Design the conductor that joins six device terminals in a row; 100,000 a year.

Datum: underside of the tongues z = 0, mid-plane of the common run y = 0, mid-length x = 0. Tongues point to -y.

- **Terminals:** six at 17.8 mm pitch. Each takes a forked tongue 12 mm wide and 1.2 to 1.6 mm thick, slot 6.0 to 6.5 mm. M6 screw axes lie between y = -12.1 and -14.1; cavities end at y = -19.1.
- **Insulating sleeve:** slides on endwise. Its channel spans y = ±0.9 and z = -0.2 to 13.1, and needs 0.2 mm of play all round. Tongues leave it below z = 3.7. Its end walls stand at x = ±51.2.
- **Duty:** 80 A from end to end. The common run must equal 16 mm² of copper within 3%.
- **Load:** 150 N towards -y at z = 6.5, taken as shared by three tongues.

The channel less its play leaves 1.4 mm of thickness and 12.9 mm of height, so only copper gives the conductance. I use half-hard ETP strip, stamped and bent in a progressive die.

The spine stands on edge and six forks fold forward on a 1.2 mm inner radius, which 1.4 mm strip bends without cracking across the grain. The gaps between forks end 35° inside the bend. That leaves 11.46 × 1.4 = 16.0 mm²; ending them at the bend's top would leave 14.4 mm².

The tips reach y = -17.4, past the far side of a 6 mm shank at -17.1. The 6.2 mm slots are 8.4 mm deep and end at y = -9.0, just clear of the nearest shank at -9.1. Prong corners are rounded to 1 mm to lead in.

If three forks take the push, the 5.8 mm of width left beside each slot sees 150 × 5.8 / (3 × 5.8 × 1.4² / 6), about 153 MPa, below yield. The spine's upper corners are chamfered 4 mm to enter the sleeve.

The part in CadQuery (millimetres):

```python
"""Comb. The spine stands on edge along x; the forks lie on z = 0 and point to -y."""

import cadquery as cq

WAYS = 6
PITCH = 17.8
FORK_W = 12
FORK_REACH = 15.5  # in front of the sleeve
SLOT_W = 6.2
SLOT_DEPTH = 8.4
TIP_R = 1
COPPER = 1.4
BEND_R = 1.2
GAP_ANGLE = 35  # the gaps between the forks end this far short of the bend's upper end
NOTCH_R = 0.7  # keeps the punches' corners from chipping
LEAD_IN = 4  # chamfers the spine's upper corners, which lead it into the sleeve
SLEEVE_H = 15.3
WALL = 1
PLAY = 0.2  # all round the comb, as it slides in
COMB_L = (WAYS - 1) * PITCH + FORK_W
CHANNEL_W = COPPER + 2 * PLAY
SLEEVE_T = CHANNEL_W + 2 * WALL
COMB_Z = WALL + PLAY
COMB_H = SLEEVE_H - 2 * COMB_Z  # leaves a spine of 16 mm2 above the gaps
TIP_Y = -SLEEVE_T / 2 - FORK_REACH
BEND_Y, BEND_Z = -COPPER / 2 - BEND_R, COPPER + BEND_R  # the bend's axis

comb = (
    cq.Workplane("YZ", origin=(-COMB_L / 2, 0, 0))
    .moveTo(TIP_Y, 0)
    .lineTo(BEND_Y, 0)
    .tangentArcPoint((COPPER / 2, BEND_Z), relative=False)
    .lineTo(COPPER / 2, COMB_H)
    .lineTo(-COPPER / 2, COMB_H)
    .lineTo(-COPPER / 2, BEND_Z)
    .tangentArcPoint((BEND_Y, COPPER), relative=False)
    .lineTo(TIP_Y, COPPER)
    .close()
    .extrude(COMB_L)
    .edges("|Y and >Z")
    .chamfer(LEAD_IN)
)

# Gaps between the forks, square to the strip where they end
gaps = (
    cq.Workplane("XY", origin=(0, -FORK_REACH / 2, 0))
    .rarray(PITCH, 1, WAYS - 1, 1)
    .box(PITCH - FORK_W, FORK_REACH, 2 * FORK_REACH)
    .edges("|Z")
    .fillet(NOTCH_R)
    .rotate((0, 0, 0), (1, 0, 0), 90 - GAP_ANGLE)
    .translate((0, BEND_Y, BEND_Z))
)

# Screw slots and rounded prongs
slots = (
    cq.Workplane("XY", origin=(0, TIP_Y, 0))
    .rarray(PITCH, 1, WAYS, 1)
    .slot2D(2 * SLOT_DEPTH, SLOT_W, 90)
    .extrude(COPPER)
)
comb = comb.cut(gaps).cut(slots).edges("|Z and <Y").fillet(TIP_R)

result = comb
```
